This piece carries the guard switch that locks a machine's rear loading door. All positions are from the door's middle, with x toward the lock side.

- It spans two upright steel tubes, 30 by 50 mm with 2 mm walls, whose inner faces are at x = ±285.
- A removable 2 mm outer panel lies flat against its front and needs holding there. The panel has a notch for the door's catch, up to 332 mm above the middle.
- The switch sits behind it at x = 217. Its four M4 bushes are at x = 207 and 227, 345 and 373 mm up. Its bolt leaves downward at 331 mm.
- The door's catch is set to suit the switch's depth.
- Load: 1,000 N outward on the bolt.
- Indoors, some dust. 12 a year.

With a panel on one face and a switch on the other, a flat bar is enough. I laser-cut it from S235 plate, 570 by 100 by 8 mm, to be welded between the tubes. Its lower edge lies at 333 mm, just clear of the notch.

The load acts 68 mm from one tube, so the bending moment is 1,000 × 68 × 502 / 570 = 60 Nm. Taking off the two countersinks leaves 82 mm of width there: 82 × 8² / 6 = 875 mm³, or 68 MPa. The bolt pulls below the beam and twists it too, with about 26 MPa of shear. S235 has room for both.

The switch's four screw holes are countersunk in front, since the panel lies flat there. Two M5 threads hold the panel; 8 mm of plate gives them full depth without rivet nuts.

A plain bar would hold neither switch nor panel. So this one has four 4.5 mm holes in line with the switch's bushes, countersunk to 9 mm in front, and two M5 threads right through at x = −136.5 and 80.5, 383 mm up, to match 5.5 mm holes in the panel.

The part in build123d (millimetres):

```python
"""Loading lock beam.

Drawn about its own middle, which lies 383 above the door's middle: x toward the lock side, y down, z outward from the back face.
"""

import math
from collections import defaultdict
from build123d import *

DOOR_H = 546
LOADING_W = DOOR_H
JAMB_GAP = 12
LOCK_BEAM = (100, 8)
PITCHES = {2: 0.4, 2.5: 0.45, 3: 0.5, 4: 0.7, 5: 0.8, 6: 1, 8: 1.25, 9: 0.75, 10: 1.5, 12: 1.75, 16: 2}  # thread pitches by size: coarse, but for M9 x 0.75
Z = Vector(0, 0, 1)
CUT = Mode.SUBTRACT


def way_of(at, axis=Z):
    return (at * Pos(axis)).position - at.position


def outline(*corners):
    """A face through corners (x, y); a third number rounds the corner, or chamfers it if negative."""
    points, ends, edges = [Vector(c[0], c[1]) for c in corners], [], []
    for i, (p, corner) in enumerate(zip(points, corners)):
        size = corner[2] if len(corner) > 2 else 0
        u, v = (points[i - 1] - p).normalized(), (points[(i + 1) % len(points)] - p).normalized()
        half = math.radians(u.get_angle(v)) / 2
        back = size / math.tan(half) if size > 0 else -size
        ends.append((p + u * back, p + (u + v).normalized() * (size / math.sin(half) - size) if size > 0 else None, p + v * back))
    for (a, middle, b), following in zip(ends, ends[1:] + ends[:1]):
        if (b - a).length > 1e-6:
            edges.append(Edge.make_line(a, b) if middle is None else Edge.make_three_point_arc(a, middle, b))
        if (following[0] - b).length > 1e-6:
            edges.append(Edge.make_line(b, following[0]))
    face = Face(Wire(edges))
    return face if face.normal_at().Z > 0 else -face


def oblong(w, h, r=0, x=0, y=0):
    return outline(*[(x + a * w / 2, y + b * h / 2, r) for a, b in ((-1, -1), (1, -1), (1, 1), (-1, 1))])


def block(w, h, z0, z1, r=0, at=Location(), mode=Mode.ADD):
    extrude(at * Pos(0, 0, z0) * oblong(w, h, r), z1 - z0, dir=way_of(at), mode=mode)


HOLES = defaultdict(list)  # by piece, in its own coordinates: place, diameter, depth, kind and thread; a hole runs along -z from its place


def drill_holes(piece):
    """Cuts the holes that HOLES lists for a piece."""
    tools = []
    for at, d, depth, kind, thread in HOLES[piece]:
        half = [(0, 0.6), (d / 2, 0.6), (d / 2, -depth), (0, -depth)]
        if kind == "tap" and thread < depth:
            core = (d - PITCHES[d]) / 2
            half[2:] = [(d / 2, -thread), (core, -thread), (core, -depth), (0, -depth)]
        if kind == "sunk":
            head = 1.12 * thread
            half[1:2] = [(head + 0.6, 0.6), (d / 2, d / 2 - head)]
        tools.append(at * Solid.revolve(Plane.XZ * outline(*half), 360, Axis.Z))
    if tools:
        add(tools, mode=CUT)


def make_plate(w, h, t, r, piece):
    """A flat plate or bar with its hole series."""
    with BuildPart() as part:
        block(w, h, 0, t, r)
        drill_holes(piece)
    return part.part


width = LOADING_W
piece = "Loading lock beam"
t = LOCK_BEAM[1]
HOLES[piece] += [(Pos(x, y, t), 4.5, t, "sunk", 4) for x in (207, 227) for y in (10, 38)]  # for the guard switch's M4 screws, flush under the panel
HOLES[piece] += [(Pos(x, 0, t), 5, t, "tap", t) for x in (-136.5, 80.5)]  # for the panel's screws

result = make_plate(width + 2 * JAMB_GAP, *LOCK_BEAM, 0, piece)
```
